Two of these panels a truck, 200 a year, form the flanks of the nose between two removable plastic hoods.

Datum: x from the load axle, negative forward; z from the floor.

- Outer face y = 562. The cross plates inside end at y = 542: a bulkhead at x = -1,105 to -1,085, and the drive frame at z = 515 to 560.
- The nose hood's edge is an arc of radius 1,445 about x = -50, z = 455. It runs from z = 455 to 1,180.
- Above that, the top hood's edge leans back by 30° from the vertical, then turns with a radius of about 130 into a line that rises 7.5° rearward and passes z = 1,279 at x = -1,085.
- A lower panel ends at z = 454; the battery opening begins at x = -1,085.

The drive wheel pushes the frame up with 25 kN, at most half of it into each panel. Expect knocks from pallets.

The visible edges belong to the hoods, so the outline follows them at about 2 mm. The front is an arc of radius 1,443 from z = 455 to 1,180, then a leaning edge, a 130 mm corner and the 7.5° top. An even gap lets both hoods come off without rubbing, and hides their small differences.

The rear edge is straight at x = -1,085, flush with the bulkhead. The bottom edge is straight at z = 455 for a butt weld to the lower panel.

Laser cutting makes the curved outline as cheaply as a straight one, and needs no tool. The plate is S355, 20 mm, which fills the step from the cross plates to the outer face. The wheel's 12.5 kN over some 400 mm of plate is under 2 MPa of shear, so stiffness against knocks and useful mass set the thickness. The panel is flat, so one cut part is turned over for the other flank.

CAD program (CadQuery, mm):

```python
"""Upper side, drawn lying flat: x is the truck's x, y is the height above the floor, and the thickness runs along z."""

import math
import cadquery as cq

SIDE_T = 20
BAY_FRONT = -1085
BELT_Z = 455
SEAM = 2
EDGE_X = -1495
SWEEP_X = -50
BROW_Z = 1180
HOOD_SLOPE = 7.5
LID_X = -660
LID_Z = 1442
LID_SLOPE = 5.5
SKIRT = 106
SKIRT_R = 130


def edge_x(z, inset=0):
    """Where the nose hood ends on the side."""
    return SWEEP_X - math.sqrt((SWEEP_X - EDGE_X - inset) ** 2 - (z - BELT_Z) ** 2)


def skirt_z(x, inset=0):
    """The height at which the top hood ends on the side. Behind LID_X, which this panel doesn't reach, another cover takes over."""
    slope = HOOD_SLOPE if x < LID_X else LID_SLOPE
    return LID_Z - SKIRT / math.cos(math.radians(HOOD_SLOPE)) - inset + (x - LID_X) * math.tan(math.radians(slope))


def skirt_corner(inset=0):
    """The corner where the side's leaning front edge meets its top edge."""
    lean = math.tan(math.asin((BROW_Z - BELT_Z) / (SWEEP_X - EDGE_X)))
    x = edge_x(BROW_Z, inset)
    x += (skirt_z(x, inset) - BROW_Z) * lean / (1 - lean * math.tan(math.radians(HOOD_SLOPE)))
    return x, skirt_z(x, inset)


def make_upper_side():
    brow, (x, z) = (edge_x(BROW_Z, SEAM), BROW_Z), skirt_corner(SEAM)
    mid_z = (BELT_Z + BROW_Z) / 2
    return (
        cq.Workplane("XY")
        .moveTo(EDGE_X + SEAM, BELT_Z)
        .threePointArc((edge_x(mid_z, SEAM), mid_z), brow)
        .lineTo(x, z)
        .lineTo(BAY_FRONT, skirt_z(BAY_FRONT, SEAM))
        .lineTo(BAY_FRONT, BELT_Z)
        .close()
        .extrude(SIDE_T)
        .edges(cq.selectors.NearestToPointSelector((x, z, SIDE_T / 2)))
        .fillet(SKIRT_R)
    )


result = make_upper_side()
```
